A robot's sanding head floats on three guide pins, each with a coil spring round it. This part sits on a pin inside the spring. It keeps the coils off the pin and ends the head's inward travel.

- Pin: 10 mm, hardened and ground; it can't be drilled or grooved here.
- Spring: 13.6 mm inside, 1.2 mm wire, solid at about 17 mm.
- The spring stands on a flat base plate. When it just carries the upright head it is 50 mm long, and the head must stop 25 mm further in.
- What arrives at the stop is a flat washer, 10.5 mm inside and 20 mm outside.
- The worst push is 200 N, possibly all on one pin.
- Plaster dust gets in.
- Every gram on the arm counts.
- 300 a year.

The length follows from the travel: 50 - 25 = 25 mm, standing on the base plate. The head therefore stops well before the spring goes solid at 17 mm, and the coils are never crushed.

Its bore is 10.1 mm, which slides over the pin and leaves a thin gap for adhesive, since the pin can't take a screw or a groove. The outside is 12.5 mm. That guides the spring with about half a millimetre of air all round, enough for it to move freely with some dust about.

The washer lands on a ring from 10.5 to 12.5 mm, 36 mm². With 200 N on one pin that is 5.5 MPa, so light 6061-T6 is ample. The sleeve is made from tube, with both ends faced square so the washer lands flat, and tumbled to remove burrs that could catch the spring.

The model, in CadQuery:

```python
"""Stop sleeve. Centres the spring and ends the float.

z runs along the pin from the robot's tool flange toward the work; the base plate's face, on which the sleeve stands, is at z = 33.
"""

import cadquery as cq

SENSOR_H = 25
SLIDE_T = 8
STOP_SLEEVE = (12.5, 10.1)
FLOAT_IN = 25
SPRING_L = 50
SPRING_Z = SENSOR_H + SLIDE_T

outer, inner = STOP_SLEEVE

result = (
    cq.Workplane("XY")
    .workplane(offset=SPRING_Z)
    .circle(outer / 2)
    .circle(inner / 2)
    .extrude(SPRING_L - FLOAT_IN)
)
```
